- Large wheel of the middle stage in a cart's gear unit.
- It meshes with a right-hand pinion of module 2, 18 teeth, 12° helix and 36 mm width, at 101.2 mm between axes. Ratio 4.5:1.
- Datum: the shoulder on its shaft. The seat is 40.04 mm thick; a spacer 48 mm across closes the stack at 32 mm.
- Key 12 × 8 × 28 mm, 5 mm deep in the shaft.
- Past the spacer's end, a housing boss starts at 38 mm. Beyond the shoulder, another gear's face turns 8 mm away.
- Torque 280 N m, 560 N m at peak, both ways; 75 rpm.
- Runs in an oil bath of ISO VG 220.
- Yearly need: 100.

Ratio and pinion settle the teeth: 18 × 4.5 = 81, module 2, left-hand at 12°. The tip circle is 169.6 mm.

The width is 32 mm, the whole length between shoulder and spacer, and the pinion overlaps it by 2 mm at each side. At peak, 560 N m on an 82.8 mm radius is 6.8 kN, or 106 MPa per width and module before tooth-form factors. That calls for hard flanks and a tough core, so the steel is 16MnCr5, case-hardened after hobbing.

The gear is a plain disc, turned and broached. With no hub standing out, it keeps 6 mm from the boss and 8 mm from the next gear.

The 40 mm bore is ground after hardening, to be true to the teeth. The 0.04 mm press fit gives about 96 MPa and holds some 0.8 kN m at a friction of 0.12. The key alone would be overloaded at peak; it is there as a safeguard.

The part in CadQuery (millimetres):

```python
"""Third gear. It lies between the spacer at z = 42 and the shaft's shoulder at z = 74; the brief's 32 and 38 mm run down from the shoulder."""

import math
import cadquery as cq

KEY_R = 0.5  # in the corners of keyseats and keyways
THIRD_KEY = (12, 8, 28, 5, 3.3)
HELIX, BACKLASH = 12, 0.15
THIRD_GEAR = (2, 81, -1, 58, 32)


def pitch_d(gear):
    return gear[0] * gear[1] / math.cos(math.radians(HELIX))


def tip_d(gear):
    return pitch_d(gear) + 2 * gear[0]


def faces_of(gear):
    return gear[3] - gear[4] / 2, gear[3] + gear[4] / 2


THIRD_SEAT = 40


def polar(r, degrees):
    return r * math.cos(math.radians(degrees)), r * math.sin(math.radians(degrees))


def bore_outline(d, low, high, lead=1.0):
    """Corners (radius, z) of a through bore with a lead-in at both ends, from the top down."""
    return [(d / 2 + lead, high), (d / 2, high - lead), (d / 2, low + lead), (d / 2 + lead, low)]


def keyway(key, d, low, high):
    """The room of a key in a hub, toward +x."""
    return (
        cq.Workplane("XY", origin=(0, 0, low))
        .box(d / 2 + key[4], key[0], high - low, centered=(False, True, False))
        .edges("|Z")
        .fillet(KEY_R)
    )


def teeth(gear):
    """Helical involute teeth, 20 degrees; at mid-width one tooth points along +x."""
    module, count, hand, _, width = gear
    r, tip = pitch_d(gear) / 2, tip_d(gear) / 2
    pressure = math.atan(math.tan(math.radians(20)) / math.cos(math.radians(HELIX)))
    base, root = r * math.cos(pressure), r - 1.25 * module
    twist = math.degrees(hand * width * math.tan(math.radians(HELIX)) / r)

    def half_tooth(radius):
        roll = math.acos(min(1, base / radius))
        return math.degrees((math.pi * r / count - BACKLASH) / (2 * r) + math.tan(pressure) - pressure - math.tan(roll) + roll)

    start = max(base, root + 0.3 * module)
    flank = [(root, half_tooth(root) + math.degrees(0.15 * module / root))]
    for t in (0, 0.2, 0.45, 0.7, 1):
        radius = start + (tip - start) * t
        flank.append((radius, half_tooth(radius)))

    step = 360 / count
    section = cq.Workplane("XY", origin=(0, 0, faces_of(gear)[0])).moveTo(*polar(root, -twist / 2 - flank[0][1]))
    for k in range(count):
        middle = 360 * k / count - twist / 2
        section = (
            section.spline([polar(q, middle - a) for q, a in flank[1:]], includeCurrent=True)
            .threePointArc(polar(tip, middle), polar(tip, middle + flank[-1][1]))
            .spline([polar(q, middle + a) for q, a in flank[-2::-1]], includeCurrent=True)
            .threePointArc(polar(root, middle + step / 2), polar(root, middle + step - flank[0][1]))
        )
    return section.close().twistExtrude(width, twist, combine=False)


gear = THIRD_GEAR
bore = THIRD_SEAT
key = THIRD_KEY

low, high = faces_of(gear)
hole = (
    cq.Workplane("XZ")
    .polyline([(0, high), *bore_outline(bore, low, high, 0.5), (0, low)])
    .close()
    .revolve(360, (0, 0, 0), (0, 1, 0))
)

result = teeth(gear).cut(hole).cut(keyway(key, bore, low, high))
```
